Needed: the front end of a robot wrist, joining a motor and a reducer on one axis. Zero is the front face of the wrist's body; z runs forward.

The body is 60 mm across there. It has a 46 mm register 3.5 mm deep, a 41.5 mm bore behind that, and four M3 threads on a 53 mm circle at 45°.

The motor hangs behind, its flange at z = 0. It is 40 mm round, with a 22 mm pilot and four M3 threads on a 30 mm circle, the first on the x axis.

The reducer is 42 mm across and 22 mm long. Its output face must be at z = 30. Four long M2.5 screws pass through it from the front on a 35 mm circle at 45°, and reach 7.2 mm past its back.

The joint to the body sees 16 N m of bending at peak. Stay inside 65 mm diameter. We need 60 a year for indoor arms.

Motor and reducer must share one axis, so both seats belong in one turned piece of 6061-T6. Two stacked flanges would add a joint and its error.

The reducer is 22 mm long and ends at z = 30, which leaves an 8 mm web against the motor. The web has a 22 mm hole for the motor's pilot and M2.5 threads right through for the reducer. The motor's screws go in from the front, with their heads sunk 3.5 mm so that the reducer sits flat.

A ring 3 mm long and 45.9 mm across centres the nose in the body. Its inside is 41.5 mm, clear of the motor.

Outside, the nose tapers from 60 to 48 mm, which leaves a 3 mm wall round the reducer at the tip, but 2.25 mm behind the pockets of the body screws. The four body screws sit in 6.5 mm pockets that break out through the taper, so a key reaches them from the front. At peak bending each takes 16 / (2 × 0.0375) = 213 N if the load leans midway between two screws. If it leans straight over one, that one takes 16 / 0.053 = 302 N. A drilled spot marks zero.

CAD program (build123d, mm):

```python
"""Wrist nose, drawn from the wrist's centre: the front face of the body, which is the brief's zero, lies at z = 34."""

import math
from collections import namedtuple
from build123d import *

CLEAR = {2.5: 2.9, 3: 3.4, 4: 4.5, 5: 5.5, 6: 6.6, 8: 9, 10: 11}
SPOT = {2.5: 5.2, 3: 6.5, 4: 8.2, 5: 9.5, 6: 11.5, 8: 14.5, 10: 18}  # counterbores
PILOT_PLAY = 0.1  # comes off each spigot
LEAD = 0.5  # lead-in chamfers
MARK = (3, 1.5)  # zero marks: diameter, depth
FLIP = Rot(180, 0, 0)


def ring(pcd, count, start=0):
    return [(pcd / 2 * math.cos(a), pcd / 2 * math.sin(a)) for a in (math.radians(start + 360 * k / count) for k in range(count))]


def on(points, z=0):
    """Places on a face that looks up. A hole or screw goes down a place's z."""
    return [Pos(x, y, z) for x, y in points]


def under(points, z=0):
    return [Pos(x, y, z) * FLIP for x, y in points]


def facing(way, *points):
    return [Location(Plane(point, z_dir=way)) for point in points]


def outline(corners):
    """A face from corners (x, y); a third number is a chamfer there, or a radius if it is negative."""
    points, spans = [Vector(c[0], c[1]) for c in corners], []
    for k, (corner, here) in enumerate(zip(corners, points)):
        size = corner[2] if len(corner) > 2 else 0
        back, ahead = (points[k - 1] - here).normalized(), (points[(k + 1) % len(points)] - here).normalized()
        half = math.acos(max(-1, min(1, back.dot(ahead)))) / 2
        reach = size if size >= 0 else -size / math.tan(half)
        middle = here + (back + ahead).normalized() * (size - size / math.sin(half)) if size < 0 else None
        spans.append((here + back * reach, middle, here + ahead * reach))
    edges = []
    for (start, middle, end), following in zip(spans, spans[1:] + spans[:1]):
        if (end - start).length > 1e-6:
            edges.append(Edge.make_line(start, end) if middle is None else Edge.make_three_point_arc(start, middle, end))
        if (following[0] - end).length > 1e-6:
            edges.append(Edge.make_line(end, following[0]))
    face = Face(Wire(edges))
    return face if face.normal_at().Z > 0 else -face


def turned(profile, mode=Mode.ADD):
    """Revolves a profile of (radius, z) about z."""
    return revolve(Plane.XZ * outline(profile), Axis.Z, mode=mode)


def hole(places, *wall):
    """Holes whose wall is given as (diameter, depth) from the mouth down."""
    tool = Solid.revolve(Plane.XZ * outline([(0, -wall[0][1]), *((d / 2, -z) for d, z in wall), (0, -wall[-1][1])]), 360, Axis.Z)
    with Locations(*places):
        add(tool, mode=Mode.SUBTRACT)


Bore = namedtuple("Bore", "kind place size depth above")
HOLE_TABLE = []  # every hole that was drawn, for those who program the machines


def listed(kind, places, size, depth, above=0):
    HOLE_TABLE.extend(Bore(kind, place, size, depth, above) for place in places)
    return places


def thread(places, m, depth):
    """A thread that runs through, or into a hole that is there."""
    hole(listed("thread", places, m, depth), (m, 0), (m, depth))


def counterbore(places, m, grip, sink):
    """The places are the seats of the heads."""
    hole(listed("counterbore", places, m, grip, sink), (SPOT[m], -sink), (SPOT[m], 0), (CLEAR[m], 0), (CLEAR[m], grip))


def zero_mark(way, point):
    """A drilled spot, with the drill's point. Each axis has one on either side of its seam, and they line up at its zero."""
    d, depth = MARK
    hole(listed("drill", facing(way, point), d, depth, 1), (d, -1), (d, depth), (0.1, depth + 0.29 * d))


Servo = namedtuple("Servo", "frame length square pilot pcd m shaft shaft_long")
SERVO_ROUND = Servo(40, 72, 0, 22, 30, 3, 8, 18)
Gear = namedtuple("Gear", "flange flange_z body body_z out hub cup holes m out_holes out_m thread pin")
GEAR_6 = Gear(42, (-22, -4.2), 42, (-22, -1.5), 24, 8.5, 23, ring(35, 4, 45), 2.5, ring(13.5, 4, 45), 3, 7.2, 2)
WRIST_HALF = 30
WRIST_BORE = 41.5
NOSE_Z, NOSE_TIP, NOSE_PILOT, NOSE_SCREWS, NOSE_GRIP = (34, 64), 48, (46, 3), ring(53, 4, 45), 5
J6_OUT = NOSE_Z[1]


def motor_holes(servo):
    return ring(servo.pcd, 4, 45 if servo.square else 0)


J6_MOTOR_Z, J6_SEAT, J6_MOTOR_GRIP = NOSE_Z[0], J6_OUT + GEAR_6.body_z[0], 4.5
NOSE = [(SERVO_ROUND.pilot / 2, J6_MOTOR_Z, LEAD), (WRIST_BORE / 2, J6_MOTOR_Z), (WRIST_BORE / 2, NOSE_Z[0] - NOSE_PILOT[1]), ((NOSE_PILOT[0] - PILOT_PLAY) / 2, NOSE_Z[0] - NOSE_PILOT[1], LEAD),
        ((NOSE_PILOT[0] - PILOT_PLAY) / 2, NOSE_Z[0]), (WRIST_HALF, NOSE_Z[0], 0.3), (NOSE_TIP / 2, NOSE_Z[1], 1), (GEAR_6.body / 2, NOSE_Z[1], LEAD), (GEAR_6.body / 2, J6_SEAT), (SERVO_ROUND.pilot / 2, J6_SEAT)]

with BuildPart() as nose:
    turned(NOSE)
    counterbore(on(NOSE_SCREWS, NOSE_Z[0] + NOSE_GRIP), 3, NOSE_GRIP, NOSE_Z[1] - NOSE_Z[0] - NOSE_GRIP)
    counterbore(on(motor_holes(SERVO_ROUND), J6_MOTOR_Z + J6_MOTOR_GRIP), SERVO_ROUND.m, J6_MOTOR_GRIP, J6_SEAT - J6_MOTOR_Z - J6_MOTOR_GRIP)
    thread(under(GEAR_6.holes, J6_MOTOR_Z), GEAR_6.m, J6_SEAT - J6_MOTOR_Z)
    zero_mark((0, 1, 0), (0, NOSE_TIP / 2 + 1, NOSE_Z[1] - 5))

result = nose.part
```
